A laboratory bottle needs a removable edge on its mouth, so that liquid pours cleanly and nothing runs down the thread. We need 100,000 a year.

Heights are from the bottle's flat rim, down being negative.
- Bottle: the rim's outer edge is 37.9 mm across before its 0.5 mm rounding. A cone widens to 39 mm at −3, and a 39 mm crest runs to −4. A ramp 30 degrees from the axis then narrows to a 37.6 mm groove, which ends at a ledge at −7. The 39 mm varies by ±0.2.
- Cap: its seat uses the rim out to 35.1 mm across. Its thread leaves 42.6 mm clear as it passes, and its ceiling stops at +3.
- Goes on and comes off by hand, without tools, for washing.
- Stays on in steam at 121 °C, about 100 °C above room temperature.
- Meets water, ethanol and bleach.

Water wets PP poorly, and PP bears the steam and stretches enough to snap on, so the ring is one PP injection moulding.

The funnel starts 0.25 mm thick at 36 mm across, outside the cap's seat, and climbs to a flared edge at +1.8. That leaves 1.2 mm under the cap's ceiling. The head is 41.6 mm across, 0.5 mm a side inside the passing thread, and overhangs the skirt by 0.7 mm for a thumbnail.

The skirt is only 0.4 mm thick near its foot, so that it can stretch. It hooks in to a 38 mm bead, which catches 0.5 mm behind the crest. The bead sits on the ramp still sprung 0.35 mm open, and so pulls the flange on to the rim. At 121 °C it grows about 150e-6 × 100 × 19 = 0.28 mm a side and still catches 0.22, or 0.12 on the smallest neck.

In the mould the bead is a 3.4% undercut, small enough to strip off the core.

CAD program (OpenSCAD, mm):

```openscad
// Pouring ring. z = 0 is the underside of the flange, which lies on the rim.

$fn = 180;

RIM_Z = 176;
SPIGOT_R = 19.5;
LEAD_IN_H = 3;
CREST_H = 1;
RAMP = 30;
EDGE = 0.4;
DRAFT = 1;
RING_R = 20.8;
RING_WALL = 0.4;
RING_PLAY = 0.15;
POUR_H = 1.8;
POUR_EDGE = 0.3;
FLARE = 0.2;
FLANGE_R = 18;
FLANGE_T = 0.25;  // the funnel runs out thin on the rim, and drains into the mouth
HEAD_DROP = 0.4;
HEAD_LAND = 0.6;  // shoulder for a thumbnail
BEAD = 0.5;
BEAD_LAND = 0.15;
PRELOAD = 0.35;  // at 121 C the bead grows 0.28 more than the glass
RAMP_Z = RIM_Z - LEAD_IN_H - CREST_H;
RAMP_SLOPE = tan(RAMP);
BEAD_R = SPIGOT_R - BEAD;
BEAD_Z = RAMP_Z - RIM_Z - (BEAD - PRELOAD) / RAMP_SLOPE;
FOOT_Z = BEAD_Z - 2 * BEAD_LAND;
SLOPE = tan(DRAFT);

function xy(corner) = [corner[0], corner[1]];
function unit(v) = v / norm(v);

// The arc of radius r that rounds corner b between its neighbours a and c
function arc(a, b, c, r) =
    let (
        u = unit(a - b),
        v = unit(c - b),
        half = acos(u * v) / 2,
        centre = b + unit(u + v) * r / sin(half),
        start = b + u * r / tan(half) - centre,
        from = atan2(start[1], start[0]),
        sweep = sign(cross(v, u)) * (180 - 2 * half),
        steps = ceil($fn * abs(sweep) / 360)
    )
    [for (i = [0 : steps]) centre + r * [cos(from + sweep * i / steps), sin(from + sweep * i / steps)]];

// A closed outline, r along x and z along y; a third number rounds that corner.
module half_section(corners) {
    n = len(corners);
    polygon([
        for (i = [0 : n - 1])
            each len(corners[i]) == 2
                ? [corners[i]]
                : arc(xy(corners[(i + n - 1) % n]), xy(corners[i]), xy(corners[(i + 1) % n]), corners[i][2])
    ]);
}

// The thin skirt is hooked in to a bead. The groove's ramp springs it PRELOAD out, and so draws the flange down
bore_r = SPIGOT_R + RING_PLAY;
skirt_r = bore_r + RING_WALL;
knee_z = BEAD_Z + bore_r - BEAD_R;
foot_r = BEAD_R + RING_WALL;
hook_z = FOOT_Z + skirt_r - foot_r;

rotate_extrude()
    half_section([
        // socket
        [FLANGE_R, 0],
        [bore_r + knee_z * SLOPE, 0, EDGE],
        [bore_r, knee_z, EDGE],
        // bead
        [BEAD_R, BEAD_Z],
        [BEAD_R, BEAD_Z - BEAD_LAND],
        [BEAD_R + BEAD_LAND / 2, FOOT_Z],
        [foot_r, FOOT_Z],
        // skirt
        [skirt_r, hook_z, EDGE + RING_WALL],
        [skirt_r - hook_z * SLOPE, -HEAD_DROP, EDGE / 2],
        // head
        [RING_R, -HEAD_DROP],
        [RING_R, HEAD_LAND - HEAD_DROP],
        [RING_R - FLARE, POUR_H / 2, POUR_EDGE],
        // pouring edge, funnel
        [RING_R, POUR_H],
        [RING_R - POUR_EDGE, POUR_H],
        [FLANGE_R, FLANGE_T]
    ]);
```
